- Carries two wheels of a toddler's pull toy and turns with them; each toy has two, so 20,000 a year.
- Positions are from the middle of the toy's width.
- It runs dry in an 8.5 mm bore through an 18 mm plywood body, centred on the datum, and through a loose washer on each side, 8.4 mm inside and 1.6 mm thick.
- Each wheel's inner face is to sit 11.3 mm out, which leaves 0.7 mm of play per washer. The flat of its tread ends 25.3 mm out.
- The wheels have blind sockets, 8 mm across and 12 mm deep, with a 90 degree countersink to 11 mm at the mouth and a 6 x 1 mm recess in the floor.
- Worst loads: 150 N down from the body, which may land on one wheel alone; 90 N pulling a wheel off; 0.34 N m twisting it.
- Rooms are dry, but the toy is wiped damp.

Stock 5/16 inch beech dowel, 7.94 mm, fits both neighbours as bought: 0.06 mm of glue play in the socket and 0.56 mm of running play in the bore. So the diameter is never turned, and the wood stays bare for running and for glue.

I let the ends bottom in the sockets, so the length sets the side play: 2 × (11.3 + 12) = 46.6 mm.

A plain end would trap air and glue in a blind socket. Sixteen flutes, 0.4 mm deep, are pressed into each end. At 11 mm long they reach 0.5 mm into the countersink and vent there. The lands between them still give about 130 mm² of glue, or 0.69 MPa at 90 N. A 0.3 mm chamfer leads each end in.

In bending, 150 N on one wheel, 17 mm beyond the board's face at full side play, gives 52 MPa, about half of beech's strength of around 100 MPa.

The part in CadQuery (millimetres):

```python
"""Axle."""

import cadquery as cq

BOARD = 18  # thickness of the plywood body
LEAD_IN = 0.3  # chamfer on each end
SOCKET_DEPTH = 12
WASHER_T = 1.6
SIDE_PLAY = 0.7  # at each washer, for sheet thickness, paint and damp
WHEEL_Y = BOARD / 2 + WASHER_T + SIDE_PLAY
AXLE_D = 7.94  # stock 5/16 inch dowel rod as it comes, which leaves the socket its glue play
AXLE_L = 2 * (WHEEL_Y + SOCKET_DEPTH)  # it bottoms in both sockets, and so sets the side play
FLUTES, FLUTE_DEPTH, FLUTE_L = 16, 0.4, 11  # pressed into each end, they vent the socket into its countersink

flutes = (
    cq.Workplane("XY")
    .workplane(offset=AXLE_L / 2 - FLUTE_L)
    .polarArray(AXLE_D / 2, 0, 360, FLUTES)
    .polygon(4, 2 * FLUTE_DEPTH)
    .extrude(FLUTE_L)
)

axle = (
    cq.Workplane("XY")
    .cylinder(AXLE_L, AXLE_D / 2)
    .edges("%CIRCLE")
    .chamfer(LEAD_IN)
    .cut(flutes)
    .cut(flutes.mirror("XY"))
)

result = axle
```
